- One at each end of a sliding boom's rail: it holds two rubber buffers that end the travel against a guide carriage.
- Datum: the boom's top face, and the rail's centre line.
- Boom: 50 wide, two M6 threads at ±10 across and 25 beyond the rail's end, in an 8 mm wall.
- Rail: 20 wide. The buffers' tips are to lie level with its end.
- Buffers: 10 diameter, 10 long, M4 studs 6 long.
- Carriage's end cap: 40 wide, from 5 to 28 above the boom, open over the rail.
- Room along the boom, behind the buffers: 35.
- Worst push: 1,600 N from the drive, shared by both buffers.
- The boom circles with the wrist, so keep it light.
- 40 a year.

The rail blocks the middle of the carriage's face, so the buffers go on either side of it, at ±15 and 11 above the boom. There they press squarely on the carriage's end cap, whose strength must be tested.

The stop is a block of 6061, 30 long, 40 wide and 23 high, milled in two set-ups and painted. It fits the 35 mm of room and stays inside the boom's width.

Two M6 screws go down through it, with their heads sunk 7 deep. The full push tries to tip the block: 1,600 × 11 = 17.6 N m, over 15 mm from the screws to the edge, adds about 590 N to each screw. Sliding is held by friction. With 9 kN of tension a screw and 0.15 friction, (18,000 − 1,200) × 0.15 = 2,500 N, above the 1,600 N. Paint in the joint would creep and slacken the screws, so the block's foot, the seats of the screws' heads and the boom under the block must be masked.

The buffers' M4 threads are 8 deep, 2 more than the studs, so the rubber comes down on the face. The buffers reach ±20, the block's full width. Corners rounded to 3, like the two at the back, would leave that face flat only to ±17, and about a quarter of each seat would be missing. So the two corners on the buffers' side are rounded to only 0.5: the face is flat to ±19.5, and each seat lacks about 2%. The same block turned round serves the other end.

The part in CadQuery (millimetres):

```python
"""Boom stop."""

import cadquery as cq

PITCH = {3: 0.5, 4: 0.7, 5: 0.8, 6: 1, 8: 1.25, 10: 1.5, 12: 1.75, 16: 2, 20: 2.5}  # ISO metric coarse threads
CLEAR = {3: 3.4, 4: 4.5, 5: 5.5, 6: 6.6, 8: 9, 10: 11, 12: 13.5, 16: 17.5, 20: 22}  # ISO 273 clearance holes
COUNTERBORE = {4: 8, 5: 9.5, 6: 11, 8: 14, 10: 18}

BOOM_STOP = (30, 40, 23)
R_BUFFER_STUD = 6
R_BUFFERS = [(-15, 11), (15, 11)]
BOOM_STOP_SCREWS = [-10, 10]


def tap(m, depth):
    """A blind thread, over a tap drill that goes two pitches deeper."""
    core, deep = (m - PITCH[m]) / 2, depth + 2 * PITCH[m]
    return (
        cq.Workplane("XY")
        .polyline([(0, 0), (0, m / 2), (-depth, m / 2), (-depth, core), (-deep, core), (-deep - 0.6 * core, 0)])
        .close()
        .revolve(360, (0, 0, 0), (1, 0, 0))
    )


stop = (
    cq.Workplane("XY")
    .box(*BOOM_STOP, centered=(True, True, False))
    .edges("|Z and <X")
    .fillet(3)
    .edges("|Z and >X")
    .fillet(0.5)  # the buffers' seats reach the block's sides
)
stop = (
    stop.faces(">Z")
    .workplane(origin=(0, 0, BOOM_STOP[2]))
    .pushPoints([(0, y) for y in BOOM_STOP_SCREWS])
    .cboreHole(CLEAR[6], COUNTERBORE[6], 6 + 1)
)
for y, z in R_BUFFERS:
    stop = stop.cut(tap(4, R_BUFFER_STUD + 2).translate((BOOM_STOP[0] / 2, y, z)))

result = stop
```
